Close the bottom of an electrical cabinet that hangs on the side of a machine. Dust and oil mist must stay out.

The shell is one folded 1.5 mm steel sheet, back and two sides, 497 mm wide inside and 152 mm deep overall. At the front its sides turn inward, leaving 460 mm between them. The door's sponge seal presses on that front frame all round, on a strip 9 to 19 mm in from the cabinet's outline. Your part has to complete the frame along the bottom.

Cables enter here through three M25 fittings. Measured from the cabinet's middle (plus is to the rear of the machine) and out from its back, they sit at -226 / 128, -112 / 85 and 147 / 85 mm.

The cabinet is coated when complete. 300 a year.

The floor and the lower strip of the front frame can be one sheet with one fold, which leaves no seam along the bottom edge of the seal. I use 1.5 mm DC01, laser-cut, folded and welded into the shell before coating.

The room inside the shell is 497 mm wide and 149 mm deep, and a floor of exactly that size jams at any error in the folds. So mine is 496 mm wide and, at its front corners, 148 mm deep, which leaves 0.5 mm of play at both sides, the back edge and the two front corners. At the front it turns up into a 20 mm lip, so the seal's strip, which ends 19 mm up, lies wholly on it. The lip is 459 mm long, 0.5 mm short of the shell's edge at each end, so it drops in without trimming. The sheet is cut back beside the fold, so that the bend does not tear. This leaves a hole of 2 x 4.5 mm at each end of the fold, and the 0.5 mm gap beside the lip runs past the seal: left open, both let dust and oil mist in. So I have the floor welded to the shell all round, with these openings filled, and the welds on the front frame ground flush for the seal before coating. The filled hole beside the fitting at -226 is ground flush too, so that the fitting sits flat.

The three holes are 25.5 mm, which lets an M25 fitting through to its lock nut, as 1.5 mm of sheet is too thin for a thread.

The part in CadQuery (millimetres):

```python
"""Cabinet floor, with its lip. Its outer face lies in y = 0 and y runs up; x runs from the cabinet's middle to the rear of the machine, z out from the cabinet's back."""

import cadquery as cq

CABINET_W = 500
CABINET_D = 152
SHEET = 1.5
CABINET_LIP = 20
PLAY = 0.5  # between floor and shell, all round; the weld closes it
FLOOR_GLANDS = [(-226, 128), (-112, 85), (147, 85)]

w, between = CABINET_W / 2 - SHEET - PLAY, CABINET_W / 2 - CABINET_LIP - PLAY

plate = (
    cq.Workplane("XZ", origin=(0, 0, CABINET_D / 2))
    .rect(2 * w, CABINET_D - 2 * (SHEET + PLAY))
    .extrude(-SHEET)
    .edges("|Y")
    .fillet(2)
)
notch = cq.Workplane("XY", origin=(0, 0, CABINET_D - 3)).box(2 * (between + 2), 10, 6)  # what it leaves open beside the fold is filled with weld

lip = (
    cq.Workplane("YZ", origin=(-between, 0, 0))
    .moveTo(CABINET_LIP, CABINET_D)
    .lineTo(2 * SHEET, CABINET_D)
    .tangentArcPoint((0, CABINET_D - 2 * SHEET), relative=False)
    .lineTo(0, CABINET_D - 10)
    .lineTo(SHEET, CABINET_D - 10)
    .lineTo(SHEET, CABINET_D - 2 * SHEET)
    .tangentArcPoint((2 * SHEET, CABINET_D - SHEET), relative=False)
    .lineTo(CABINET_LIP, CABINET_D - SHEET)
    .close()
    .extrude(2 * between)
)

glands = cq.Workplane("XZ").pushPoints(FLOOR_GLANDS).circle(25.5 / 2).extrude(SHEET, both=True)

result = plate.cut(notch).union(lip).cut(glands)
```
